A vacuum chamber has two large ports, one for a window and one spare. Each neck ends in the flange to be designed. Depths are from its sealing face.
- In front: a CF100 window or blank, 152 mm across and 20 mm thick, with sixteen 8.4 mm holes on a 130.3 mm circle, none of them on the vertical centre line. Its knife edge is 115.3 mm across.
- Between them: a copper gasket, 120.45 mm outside, 101.8 mm inside and 2 mm thick, which must be centred. The faces stand 0.7 mm apart before tightening.
- Behind: a neck tube, 101.6 mm outside and 97.6 mm inside, ending 5 mm deep. Its seam lies on the vacuum side.
- The chamber's rim begins 24 mm deep, from 61 mm above the axis.
- The window is changed from the front with M8 × 40 screws.
- 3e-6 mbar; argon, oxygen and nitrogen.
- Two per machine, 40 a year.

The mating half settles the front: 152 across, sixteen holes on 130.3, and a knife edge at 115.3 that falls away outward at 20 degrees. The edge must bite copper again and again without blunting, which 304L does, and 304L also welds to the neck. A recess wall of 120.6 centres the gasket with 0.15 mm of play.

I tap the holes M8 instead of drilling them through. Behind the top holes only 4 mm remain to the chamber's rim, too little for a nut. The screws pass 20.7 mm of window and gap, so 19.3 mm stand in the thread and nothing sticks out behind.

Air only helps to press the joint shut; the screws are there to crush the copper.

The neck enters a 101.8 mm socket from behind and stops at a ledge 5 mm under the face. Tube and flange share the 97.6 bore, so the weld runs inside and closes the socket's gap off from the vacuum.

The model, in CadQuery:

```python
"""CF100 tapped flange."""

import math
import cadquery as cq

CF = {100: (152, 20, 16, 8, 130.3, 120.6, 115.3, 101.6, 97.6)}
CF_SOCKET = 5
CF_KNIFE = 0.65
CF_FLOOR = 1.2


def cf_disc(size, hole, bore=0):
    """A ConFlat flange with its face on z = 0: the knife edge falls outward at 20 degrees. It is drawn touching the gasket, into which it bites 0.3"""
    d, t, n, _, circle, wall, tip, _, _ = CF[size]
    foot = -CF_KNIFE - (wall - tip) / 2 * math.tan(math.radians(20))
    profile = [
        (bore, -CF_FLOOR),
        (tip - 0.6, -CF_FLOOR),
        (tip, -CF_KNIFE),
        (wall, foot),
        (wall, 0),
        (d - 1, 0),
        (d, -0.5),
        (d, 0.5 - t),
        (d - 1, -t),
        (bore, -t),
    ]
    return (
        cq.Workplane("XZ")
        .polyline([(across / 2, z) for across, z in profile])
        .close()
        .revolve(360, (0, 0, 0), (0, 1, 0))
        .copyWorkplane(cq.Workplane("XY"))
        .polarArray(circle / 2, 180 / n, 360, n)
        .hole(hole)
    )


def cf_flange(size, hole):
    _, t, _, _, _, _, _, tube, bore = CF[size]
    return (
        cf_disc(size, hole, bore)
        .copyWorkplane(cq.Workplane("XY", origin=(0, 0, -t)))
        .circle((tube + 0.2) / 2)
        .cutBlind(t - CF_SOCKET)
    )


result = cf_flange(100, 8)
```
